- Outer half of a drone arm's folding joint; 160 a year, outdoors.
- Datum: joint face x=0, arm axis y=z=0, x outward.
- Arm tube: 100 mm outside, bonded, starting at x=12; a 5×12 dowel at x=30 enters from −y.
- Fixed half: face 110 wide, 122 high. Its hinge lugs leave 42.3 mm round a 14 mm vertical pin at (0,67.5); bushes are 16 mm outside, with 1 mm flanges.
- Latch: 14 mm eccentric pin at (11.5,−66.9). A 21 mm thick lever turns there and shuts against y=−55. Pull: 10 kN.
- 8 mm locking pin: (61,−67) open, (20,63) folded.
- Folded, the fixed half's stops meet the arm's side at y=55, within z=±35.
- A 77.6 mm cable liner is glued in behind the face, from x=0.5.
- Bending about y: 630 N m in hover, when the faces must stay shut; 1,150 at most.

Hinge, latch and tube must stay true to one another, so I mill all their seats in one block of 7075-T6, in four set-ups. It is then anodised.

The tube sits in a 107 mm sleeve with a 100.4 mm bore. That leaves 0.2 mm for glue and a 3.3 mm wall, over 94 mm of length.

A rib 40 mm high runs across the sleeve and carries both pins. With two 1 mm bush flanges it leaves 0.3 mm of play in the hinge. A 21.4 mm slot in the latch side takes the lever.

The latch's 10 kN and the equal pull at the hinge press the faces with 20 kN. I sink the face by 0.5 mm except for a band 40 mm wide, so contact lies only above and below the cable way. There the force holds against roughly 800 N m, above the hover's 630.

A flat at y = 55 meets the stops.

The model, in build123d:

```python
"""Arm knuckle."""

import math
from build123d import *

BOND = 0.2  # glue line in a bonded socket
KNUCKLE_FLOOR = 12
KNUCKLE_BORE = 78
FLANGE_W = 110
FLANGE_H = 122
FLANGE_BEVEL = 18
ARM_FLANGE_T = 12
SLEEVE_L, SLEEVE_D, RIB_L, RIB_H, RIB_FILLET = 106, 107, 96, 40, 10
PIN_Y, PIN_D, LUG_R, LUG_Z = 67.5, 14, 12, 35
BUSH_D = 16
PARK_AT = (20, -4.5)
LATCH_X = 11
LEVER_T = 21
LEVER_GAP = LEVER_T + 0.4
THROW = 0.8
BACK_OFF = 38  # the eccentric is drawn so many degrees before the middle of its throw, and is set about as far past it
LAND_W, FACE_RELIEF = 40, 0.5  # the halves bear only over and under the cable way, where the pull does most
SAFETY_AT = (61, -67)
SAFETY_HOLE = 8.1
TUBE_D = 100
DOWEL_D, DOWEL_L, KNUCKLE_DOWEL_X = 5, 12, 30  # the dowel clocks the tube in its knuckle
LEAD_IN, PRESS = 0.5, 0.03  # chamfer at the mouth of a fit, and how far the holes for the dowel and the hinge bushes are reamed under size
DOWN = (Align.CENTER, Align.CENTER, Align.MAX)
FLIP = Rot(180, 0, 0)


def sin(degrees):
    return math.sin(math.radians(degrees))


def cos(degrees):
    return math.cos(math.radians(degrees))


def facing(at, normal):
    """A place on a face: its z points out of the metal."""
    return Plane(at, z_dir=normal).location


def drill(places, diameter, depth):
    with Locations(*places):
        Cylinder(diameter / 2, depth, align=DOWN, mode=Mode.SUBTRACT)


def lead_in(places, diameter):
    with Locations(*places):
        Cone(diameter / 2 - LEAD_IN, diameter / 2 + LEAD_IN, 2 * LEAD_IN, align=DOWN, mode=Mode.SUBTRACT)


def octagon(w, h, bevel, r, grow=0):
    w, h, bevel = w / 2 + grow, h / 2 + grow, bevel + grow * (2 - math.sqrt(2))
    with BuildSketch() as s:
        Polygon((w, bevel - h), (w, h - bevel), (w - bevel, h), (bevel - w, h), (-w, h - bevel), (-w, bevel - h), (bevel - w, -h), (w - bevel, -h), align=None)
        fillet(s.vertices(), r + grow)
    return s.sketch


def belt(*wheels):
    """The outline round circles (x, y, r) that are listed anticlockwise; r = 0 is a corner."""
    ways = [math.degrees(math.atan2(b[1] - a[1], b[0] - a[0]) - math.acos((a[2] - b[2]) / math.dist(a[:2], b[:2]))) for a, b in zip(wheels, wheels[1:] + wheels[:1])]
    rim = lambda wheel, way: (wheel[0] + wheel[2] * cos(way), wheel[1] + wheel[2] * sin(way))
    with BuildSketch() as s:
        with BuildLine():
            for k, wheel in enumerate(wheels):
                if wheel[2]:
                    ThreePointArc(rim(wheel, ways[k - 1]), rim(wheel, ways[k - 1] + (ways[k] - ways[k - 1]) % 360 / 2), rim(wheel, ways[k]))
                Line(rim(wheel, ways[k]), rim(wheels[(k + 1) % len(wheels)], ways[k]))
        make_face()
    return s.sketch


def flange_section():
    return octagon(FLANGE_W, FLANGE_H, FLANGE_BEVEL, 4)


def swung(turn, x, y):
    return x * cos(turn) - y * sin(turn), x * sin(turn) + y * cos(turn)


RIB_SPAN = 2 * (PIN_Y + LUG_R + 1)


def ribbed_sleeve(milled=False):
    """The flat on the hinge's side meets the stop heels; milled gives its corners as the first set-up leaves them."""
    with BuildSketch() as s:
        Circle(SLEEVE_D / 2)
        Rectangle(RIB_SPAN, RIB_H)
        Rectangle(FLANGE_W / 2, 2 * LUG_Z, align=(Align.MIN, Align.CENTER))
        on_sleeve = [v for v in s.vertices() if abs(math.hypot(v.X, v.Y) - SLEEVE_D / 2) < 0.01 and abs(v.Y) > 1]
        on_rib = [v for v in s.vertices() if abs(v.X - FLANGE_W / 2) < 0.01 and abs(v.Y) < LUG_Z - 1]
        fillet(on_sleeve + on_rib if milled else on_sleeve, RIB_FILLET)
    return s.sketch


def ribbed_flange():
    with BuildSketch() as s:
        add(flange_section())
        Rectangle(RIB_SPAN, RIB_H)
    return s.sketch


def rib_plan():
    return belt((0, PIN_Y, LUG_R), (-LUG_R, 0, 0), (LATCH_X, -PIN_Y, LATCH_X), (RIB_L - 8, -PIN_Y - LATCH_X + 8, 8), (RIB_L, FLANGE_W / 2 + 2, 0))


ECCENTRIC = swung(-BACK_OFF, 0, THROW)  # the latch pin's axis, from the lever's pivot
RIB_FITS = [((0, PIN_Y), BUSH_D - PRESS), ((LATCH_X + ECCENTRIC[0], ECCENTRIC[1] - PIN_Y), PIN_D)]
RIB_HOLES = [(SAFETY_AT, SAFETY_HOLE), ((PARK_AT[0], PIN_Y + PARK_AT[1]), SAFETY_HOLE)]
KNUCKLE_DOWEL = facing((KNUCKLE_DOWEL_X, -FLANGE_W / 2, 0), (0, -1, 0))

with BuildPart() as p:
    extrude(Plane.YZ * ribbed_sleeve(), RIB_L)
    extrude(Plane.YZ * ribbed_flange(), ARM_FLANGE_T)
    with Locations((0, PIN_Y, 0)):
        Cylinder(LUG_R, RIB_H)
    extrude(rib_plan(), FLANGE_H, both=True, mode=Mode.INTERSECT)
    with BuildSketch(Plane.YZ):
        Circle(SLEEVE_D / 2)
    extrude(amount=SLEEVE_L)
    with Locations((RIB_L / 2, -FLANGE_W / 2 - 20, 0)):
        Box(RIB_L + 20, 40, LEVER_GAP, mode=Mode.SUBTRACT)
    for place, diameter, depth in ((facing((SLEEVE_L, 0, 0), (1, 0, 0)), TUBE_D + 2 * BOND, SLEEVE_L - KNUCKLE_FLOOR), (facing((0, 0, 0), (-1, 0, 0)), KNUCKLE_BORE, KNUCKLE_FLOOR),
                                   *[(Pos(*at, RIB_H / 2), diameter, RIB_H) for at, diameter in RIB_FITS + RIB_HOLES]):
        drill([place], diameter, depth)
        lead_in([place], diameter)
    for at, diameter in RIB_FITS:
        lead_in([Pos(*at, -RIB_H / 2) * FLIP], diameter)
    for near, far in ((LAND_W / 2, PIN_Y - LUG_R), (-RIB_SPAN / 2, -LAND_W / 2)):
        with Locations((0, (near + far) / 2, 0)):
            Box(2 * FACE_RELIEF, far - near, FLANGE_H, mode=Mode.SUBTRACT)
    drill([KNUCKLE_DOWEL], DOWEL_D - PRESS, DOWEL_L)
    lead_in([KNUCKLE_DOWEL], DOWEL_D - PRESS)

result = p.part
```
